For a 600 g drone we need the long arm that holds the rear right rotor and folds 28° against the body. Take the motor's axis as datum, x outward, heights from the front legs' soles with the body level; the rear foot's sole lies at 22.

The hinge lies at x = -155.3, 2.4 mm to the body's side, and occupies 50.4 to 61.95; another arm swings just below. Its steel bush enters from above: 6.1 across, 11.55 long, with a head 8.6 across, 7.4 over flats and 2.6 thick. The head is the hinge's cam, so its flats must run 14° clockwise from outward. The body has a notch 9 to 15.5 mm from the hinge, whose ends must stop the arm: it suits a tab 6.4 wide, 104° clockwise from outward, between 57.5 and 61.95. Its ends are only as thick as the body's wall, which meets the tab's sides from 12.9 to 14.5 mm out.

The motor sits at 66.8 on three M2 screws on a 12 mm circle. Five wires up to 1.2 mm leave at the hinge on the body's side, below 57.5. A foot closes the motor end at 50.4, with screws at (1, ±8.3), and a lamp 13.6 wide shows from 54 to 60.2. A cover closes the rest from below, with screws at x = -122 and -35 in cups that rise to 53.5. Thrust 3.2 N, torque 0.11 N m. Yearly need: 50,000.

At full thrust the hinge sees 3.2 × 0.155 = 0.50 N m, so this arm needs depth. Away from the hinge there is room above, so the beam rises from 50.4 to about 64 and more, 11 mm wide. PA6-GF30 gives the stiffness, and moulding joins hub, wire channel and motor pod in one piece.

The channel is open below, so the wires are laid in before a cover is screwed on. Its walls are 1.4 mm and its roof about 2 mm. Near the hinge a spine about 1.5 mm thick runs from the hub toward the first cover screw, because the wires' way out cuts through one wall there. That root is the place to load-test.

The hub's top is flat at 61.95, with a flatted pocket that keys the bush. The stop tab is 6.4 mm wide and reaches 14 mm from the hinge. Its sides lean 3°, to match a moulded notch and bear over their whole height. The notch's ends begin 12.9 mm from the hinge, so the tab bites about 1 mm. With a reach of 13.4 mm it would bite only 0.3 to 0.45 mm, and a knock could round that edge and let the arm slip past its stop. The longer tab asks for one thing in assembly: the arm is lowered into the notch half folded, to clear the deck above. The top leans sideways by 13°, and three small scoops mark its step; these are styling.

The model, in build123d:

```python
"""Rear right arm."""

from functools import cache
from math import atan2, cos, degrees, hypot, radians, sin, tan
from build123d import *

WALL = 1.5
DRAFT, SHUT_OFF = 0.7, 3  # on walls, and on the sides of notches where steel shuts on steel
INSIDE_R = WALL / 2
ARM_SCREW = 1.7
PILOT = 0.84  # cored hole for such a screw, as a share of its diameter
ROTOR_X, ROTOR_Y = 102, 108
HINGE_X, HINGE_Y = 27, -28  # one pin a side carries both arms
REAR_HEADING = 62
REAR_FOLD = 28
SEAM_LINE = 0.25
PRESS = 0.05
LEAD_IN = 0.4
HINGE_Z = 50.25  # middle of the thin shim between this arm and the one below
SHIM_T = 0.3
CAM_FACE = 11.7  # from the shim's middle
CAM_D = 8.6
CAM_FLATS = 7.4
CAM_T = 2.6
BUSH_D = 6.1
CAM_LENGTH = CAM_FACE - SHIM_T / 2
REAR_HUB_D = 9
REAR_STOP_AT, REAR_STOP_REACH, REAR_STOP_WIDTH, REAR_STOP_Z = 166, 14, 6.4, 57.5  # the tab bites about 1 mm on the notch's ends
ARM_WALL, SPINE = 1.4, 1.5
REAR_WIDTH, REAR_BOTTOM, REAR_KNUCKLE_TOP, REAR_KNUCKLE_D = 11.2, HINGE_Z + SHIM_T / 2, HINGE_Z + CAM_FACE, 11.4
REAR_TOP = [(-170, 64.3, 0), (-140.5, 64.3, 0), (-135, 66.4, 0.23), (5, 62.5, 0.23)]  # (x, z, fall per mm across the arm, away from the body's side)
REAR_RAMP = [(24, 61.2), (16.8, 63.7), (13.9, 68.5)]
SCOOPS_X, SCOOP_YS, SCOOP_Z = (-143, -136), (-3.2, 0, 3.2), 63.8
REAR_NOSE, REAR_STEP = 6.7, 7.6  # the root's ends, from the pin
REAR_COVER_SCREWS = (-122, -35)
COVER_SEAT, COVER_CUP = 1.8, 3.1  # heights of a screw's seat and cup over the arm's underside
POD_D, POD_RIM_D, POD_BORE, POD_NECK_Z, POD_FLARE_Z, POD_TOP = 24, 27, 20.8, 67.3, 69, 70.2
POD_SCREWS = [(1, 8.3), (1, -8.3)]
LENS_WIDTH = 13.6
LENS_Z = (54, 60.2)
MOTOR_Z = 66.8
MOTOR_HOLES = [(6 * cos(radians(a)), 6 * sin(radians(a))) for a in (0, 120, 240)]
SUB, COMMON = Mode.SUBTRACT, Mode.INTERSECT
ALONG_X = Plane.YZ  # sketches in (y, z); heights run outward, along +x


def oblong(x0, x1, y0, y1, radius=0):
    return [(x, y, radius) for x, y in ((x0, y0), (x1, y0), (x1, y1), (x0, y1))]


def polar(radius, angle, centre=(0, 0)):
    return centre[0] + radius * cos(radians(angle)), centre[1] + radius * sin(radians(angle))


def inset(points, by):
    """The outline with each side moved inward by its own distance, or all by one."""
    count, corners = len(points), [Vector(*p[:2]) for p in points]
    by = by if isinstance(by, list) else [by] * count
    turn = 1 if sum(corners[k - 1].cross(corners[k]).Z for k in range(count)) > 0 else -1
    ways = [(corners[(k + 1) % count] - corners[k]).normalized() for k in range(count)]
    moved = []
    for k, point in enumerate(points):
        bend = turn * ways[k - 1].cross(ways[k]).Z
        corner = corners[k] + (ways[k] * by[k - 1] - ways[k - 1] * by[k]) / bend
        radius = point[2] if len(point) > 2 else 0
        moved.append((corner.X, corner.Y, radius and max(radius - by[k] * (1 if bend > 0 else -1), 0.1)))
    return moved


def leaned(points, height, lean):
    """The outline that its sides reach after leaning inward over a height."""
    return inset(points, [abs(height) * tan(radians(a)) for a in (lean if isinstance(lean, list) else [lean] * len(points))])


def outline(points, plane=Plane.XY):
    with BuildSketch(plane) as sketch:
        with BuildLine():
            FilletPolyline([p[:2] for p in points], radius=[p[2] if len(p) > 2 else 0 for p in points], close=True)
        make_face()
    return sketch.sketch


def pad(points, z0, z1, lean=DRAFT, mode=Mode.ADD, plane=Plane.XY):
    """An outline at z0, drawn to z1; its sides lean inward on the way."""
    far, way = leaned(points, z1 - z0, lean), plane.z_dir * (1 if z1 > z0 else -1)
    if lean == 0:
        return extrude(outline(points, plane.offset(z0)), abs(z1 - z0), way, mode=mode)
    if any(p[2] for p in far):
        return loft([outline(points, plane.offset(z0)), outline(far, plane.offset(z1))], ruled=True, mode=mode)
    a, b = [[plane.from_local_coords((p[0], p[1], z)) for p in ring] for ring, z in ((points, z0), (far, z1))]
    facets = [a, b, *[(a[k - 1], a[k], b[k], b[k - 1]) for k in range(len(a))]]
    block = Solid(Shell([Face(Wire.make_polygon(facet)) for facet in facets]))
    return add(block, mode=mode)


def sharp_edges(piece, hollow=True, turn=58):
    """The inside corners of a piece, or its outside ones, at which its surface turns by more than so many degrees."""
    meeting = {}
    for face in piece.faces():
        for edge in face.edges():
            meeting.setdefault(edge, []).append((face.normal_at(edge @ 0.5), edge % 0.5))
    return ShapeList(edge for edge, ((a, along), *others) in meeting.items() for b, _ in others if (a.cross(b).dot(along) < 0) == hollow and a.get_angle(b) > turn)


def turned(profile, at=(0, 0), mode=Mode.ADD, plane=Plane.XY):
    """A profile of (radius, height), revolved about the plane's normal."""
    origin = plane.from_local_coords(at)
    return revolve(outline(profile, Plane(origin, plane.x_dir, -plane.y_dir)), Axis(origin, plane.z_dir), mode=mode)


def boss(at, d, z0, z1, lean=DRAFT, mode=Mode.ADD, plane=Plane.XY):
    """A round boss or hole, d across at z0, narrowing toward z1."""
    return turned([(0, z0), (d / 2, z0), (d / 2 - abs(z1 - z0) * tan(radians(lean)), z1), (0, z1)], at, mode, plane)


def pilot(at, screw, z0, z1, plane=Plane.XY):
    """The cored hole for a thread-forming screw."""
    return boss(at, PILOT * screw + 0.02, z0, z1, 0.5, SUB, plane)


def passage(at, screw, z0, z1, plane=Plane.XY):
    return boss(at, screw + 0.35, z0, z1, 0.5, SUB, plane)


def flatted(at, d, flats, z0, z1, heading=0, lean=0, mode=Mode.ADD):
    """A round with two flats, whose long way points along the heading."""
    faces = []
    for z, less in ((z0, 0), (z1, 2 * abs(z1 - z0) * tan(radians(lean)))):
        with BuildSketch(Plane((*at, z)).rotated((0, 0, heading))) as sketch:
            Circle((d - less) / 2)
            Rectangle(d + 1, flats - less, mode=COMMON)
        faces.append(sketch.sketch)
    return loft(faces, ruled=True, mode=mode) if lean else extrude(faces[0], z1 - z0, mode=mode)


def cam_seat(pin, face, way, heading):
    """An arm's pocket and bore for its cam, which is pressed in from the face; way: 1 upward."""
    floor = face + way * CAM_T
    flatted(pin, CAM_D + 0.1, CAM_FLATS - PRESS, face, floor, heading, 0, SUB)
    flatted(pin, CAM_D + 0.6, CAM_FLATS + 0.5, face, face + way * 0.3, heading, 45, SUB)
    boss(pin, BUSH_D - PRESS, floor, face + way * CAM_LENGTH, 0, SUB)
    boss(pin, BUSH_D + 0.7, floor, floor + way * LEAD_IN, 45, SUB)


def hinge_seen_from(motor_y, heading):
    """The pin's place in a left arm's own coordinates."""
    dx, dy = HINGE_X - ROTOR_X, HINGE_Y - motor_y
    return polar(hypot(dx, dy), degrees(atan2(dy, dx)) - heading)


REAR_PIN = hinge_seen_from(ROTOR_Y, REAR_HEADING)
REAR_CAM = 90 - REAR_FOLD / 2


def ramp(points, drop=0):
    """The hollow curve on which an arm rises to its pod, all round the motor's axis."""
    foot, middle, head = [(r - drop, z - drop) for r, z in points]
    top = POD_FLARE_Z + 0.5 - drop
    with BuildSketch(Plane.XZ) as section:
        with BuildLine():
            ThreePointArc(foot, middle, head)
            Polyline(head, (POD_RIM_D / 2 + 0.25 - drop, top), (0, top), (0, 20), (foot[0], 20), foot)
        make_face()
    return revolve(section.sketch, Axis.Z)


@cache
def under_rear_top(drop=0):
    with BuildPart() as solid:
        reach = 20
        loft([outline([(-reach, 10), (reach, 10), (reach, z - drop + fall * reach), (-reach, z - drop - fall * reach)], ALONG_X.offset(x)) for x, z, fall in REAR_TOP], ruled=True)
        ramp(REAR_RAMP, drop)
    return solid.part


def pod(bottom):
    """The round pod: a cup for the motor above its deck, a room for lamp and wires below."""
    turned([(0, bottom), (POD_D / 2 - 0.3, bottom), (POD_D / 2, POD_NECK_Z), (POD_RIM_D / 2, POD_FLARE_Z), (POD_RIM_D / 2, POD_TOP), (0, POD_TOP)])
    turned([(0, MOTOR_Z), (10.6, MOTOR_Z), (12.3, POD_FLARE_Z + 0.4), (12.35, POD_TOP), (0, POD_TOP)], mode=SUB)
    roof = MOTOR_Z - WALL
    turned([(0, bottom), (POD_BORE / 2, bottom), (POD_BORE / 2 - (roof - bottom) * tan(radians(DRAFT)), roof, INSIDE_R), (0, roof)], mode=SUB)


def pod_fittings(bottom):
    for at in POD_SCREWS:
        boss(at, 4.4, MOTOR_Z - 1, bottom + WALL, 0.5)
        pilot(at, ARM_SCREW, bottom + WALL, bottom + 9)
    for at in MOTOR_HOLES:
        passage(at, 2, MOTOR_Z - WALL, MOTOR_Z)
    boss((0, 0), 6, MOTOR_Z - WALL, MOTOR_Z, 0, SUB)
    pad(oblong(-9.4, -6, -2.4, 2.4, 1), MOTOR_Z - WALL, MOTOR_Z, 0, SUB)  # way for the motor's leads
    pad(oblong(7, POD_RIM_D / 2, -LENS_WIDTH / 2 - 0.15, LENS_WIDTH / 2 + 0.15), bottom, LENS_Z[1] + 0.05, 0.5, SUB)


def round_channel(channel, bottom):
    """Rounds the corners between the roof of an arm's channel and its two walls."""
    fillet([edge for edge in sharp_edges(channel.part, hollow=False) if edge.center().Z > bottom + 1 and edge.bounding_box().size.X > 1], ARM_WALL / 2)


def undercover_bosses(places, bottom, tops):
    for x, top in zip(places, tops):
        boss((x, 0), 3.7, top, bottom + COVER_CUP)
        pilot((x, 0), ARM_SCREW, bottom + COVER_CUP, bottom + COVER_SEAT + 6.6)


def rear_plan():
    half, root = REAR_WIDTH / 2 - 0.15, REAR_PIN[0]
    left = [(-16.5, half, 14), (-6, 9.3)]
    return [(root - REAR_NOSE, -half), *[(p[0], -p[1], *p[2:]) for p in left], *reversed(left), (root, half), (root - REAR_NOSE, -0.5)]


@cache
def make_rear_left_arm():
    pin, stop = REAR_PIN, REAR_STOP_AT - REAR_HEADING
    with BuildPart() as arm:
        pad(rear_plan(), REAR_BOTTOM, POD_TOP, -0.6)
        step, half = REAR_TOP[2][0], REAR_WIDTH / 2 - 0.15 + SEAM_LINE
        pad([(step, -half), (step + 1, 1 - half), (step + 1, half - 1), (step, half), (step - 1, half - 1), (step - 1, 1 - half)], REAR_BOTTOM, POD_TOP, -0.5)  # a fine bead under the step
        add(under_rear_top(), mode=COMMON)
        pad(oblong(pin[0] - 10, pin[0] + REAR_STEP - 1.2, -10, 10), REAR_KNUCKLE_TOP, POD_TOP, 0, SUB)
        boss(pin, 2 * REAR_STEP, REAR_KNUCKLE_TOP, POD_TOP, -DRAFT, SUB)
        boss(pin, REAR_KNUCKLE_D, REAR_KNUCKLE_TOP, REAR_BOTTOM)
        pod(REAR_BOTTOM)
        with BuildPart(mode=SUB) as channel:  # for the wires
            half = REAR_WIDTH / 2 - 0.15 - ARM_WALL
            pad(oblong(pin[0] + 3.4, -5, -half, half), REAR_BOTTOM, MOTOR_Z - WALL, 0.5)
            add(under_rear_top(ARM_WALL + 0.7), mode=COMMON)
            round_channel(channel, REAR_BOTTOM)
            pad(oblong(pin[0] - 10, pin[0] + REAR_STEP + ARM_WALL, -10, 10), REAR_KNUCKLE_TOP - CAM_T - 1.1, POD_TOP, -DRAFT, SUB)
            pad(oblong(pin[0], SCOOPS_X[1] + ARM_WALL, -10, 10), SCOOP_Z - ARM_WALL, POD_TOP, -DRAFT, SUB)
            pad(oblong(pin[0], REAR_COVER_SCREWS[0] - 3.4, -SPINE / 2 - 0.1, SPINE / 2 + 0.1), 65, REAR_BOTTOM + 1.45, 0.5, SUB)  # spine at the root
        pad(oblong(pin[0] - 2, pin[0] + 7.6, 1, 9), REAR_BOTTOM, REAR_STOP_Z, 0.5, SUB)  # the wires leave here
        # Hub with the cam's pocket, and the stop
        boss(pin, REAR_HUB_D + 0.2, REAR_KNUCKLE_TOP, REAR_BOTTOM, 0.5)
        tab = [polar(reach, stop, polar(REAR_STOP_WIDTH / 2, stop + turn, pin)) for turn, reaches in ((-90, (4, REAR_STOP_REACH)), (90, (REAR_STOP_REACH, 4))) for reach in reaches]
        pad(tab, REAR_KNUCKLE_TOP, REAR_STOP_Z, SHUT_OFF)
        cam_seat(pin, REAR_KNUCKLE_TOP, -1, REAR_CAM - REAR_HEADING)
        for y in SCOOP_YS:
            pad(oblong(*SCOOPS_X, y - 0.9, y + 0.9), SCOOP_Z, POD_TOP, -3, SUB)  # three scoops in the step
        undercover_bosses(REAR_COVER_SCREWS, REAR_BOTTOM, (65, 62.5))
        pod_fittings(REAR_BOTTOM)
    return arm.part


piece = make_rear_left_arm()

with BuildPart() as mirrored:
    mirror(piece, Plane.XZ)

result = mirrored.part
```
